Design the plunger of an air-cushion pipette for 20 to 300 µL. Datum: its top face, z 0, down negative; depths are with the drive fully up.

- Nut: its tail's end, Ø7.55 with a Ø5.4 bore, presses on the top face.
- Cap: holds the plunger up against the nut from below, with 0.8 mm of height for a head in a Ø8.2 recess, and a Ø6.9 hole under it.
- Spindle: its Ø5 end reaches down to z -8.5 and must not touch.
- Spring round the plunger: inside Ø7.2.
- Guide bore Ø5.05 from z -36.9 to -45.9; seal bore Ø4.99, its lower edge at -48.1; Ø5.6 cylinder below, with its floor at -75.5.

The plunger travels 24.8 mm down and must stay in the seal throughout. The seal drags with up to 4 N. It should find its own centre in the guide. Moist air, steam at 121 °C, 1,000 a year.

The seal runs on this surface for life, so it is ground and polished 316 stainless steel, turned first with grinding stock. At Ø5 it displaces 19.63 µL per millimetre.

Length is 50 mm. Fully up, the end stands 1.9 mm below the seal; fully down, it stays 0.7 mm off the cylinder's floor. The nose has a 20° lead-in, which spares the seal during assembly.

The top is a cup, Ø6.7 outside and Ø5.5 inside, 9 deep. The spindle's end dips into it with 0.5 mm to spare below. Outside it fits within the spring, and in the cap's Ø6.9 hole it floats 0.1 mm a side, so the guide alone centres the plunger. The head is Ø7.75 x 0.8.

A Ø3.6 hole runs on to 42 mm depth. It takes out 2.7 g and leaves a 0.7 mm shell, which carries less heat to the air cushion. The end stays closed.

The model, in CadQuery:

```python
"""Piston."""

from math import radians, tan
import cadquery as cq

LEAD_IN = 0.3  # chamfer on the cup's lower outer edge
PISTON_D, PISTON_L, PISTON_HEAD_D, PISTON_HEAD_T = 5, 50, 7.75, 0.8
CUP_D, CUP_L, CUP_BORE, CUP_DEPTH = 6.7, 9.8, 5.5, 9  # the spindle's end dips into this cup, which leaves room for a long spring
PISTON_BORE, PISTON_HOLLOW = 3.6, 42  # a thin shell warms the air cushion less


def solid_section(outline):
    """The outline, closed along the axis."""
    return cq.Workplane("XZ").polyline([(0, outline[0][1]), *outline, (0, outline[-1][1])]).close()


def piston_outline():
    nose = 0.8  # a 20 degree lead-in that spares the seal
    return [(PISTON_D / 2 - nose * tan(radians(20)), -PISTON_L), (PISTON_D / 2, nose - PISTON_L), (PISTON_D / 2, -CUP_L), (CUP_D / 2 - LEAD_IN, -CUP_L),
            (CUP_D / 2, LEAD_IN - CUP_L), (CUP_D / 2, -PISTON_HEAD_T), (PISTON_HEAD_D / 2, -PISTON_HEAD_T), (PISTON_HEAD_D / 2, 0)]


piston = (
    solid_section(piston_outline())
    .revolve(360, (0, 0, 0), (0, 1, 0))
    .faces(">Z")
    .workplane(origin=(0, 0, 0))
    .cboreHole(PISTON_BORE, CUP_BORE, CUP_DEPTH, PISTON_HOLLOW)
)

result = piston
```
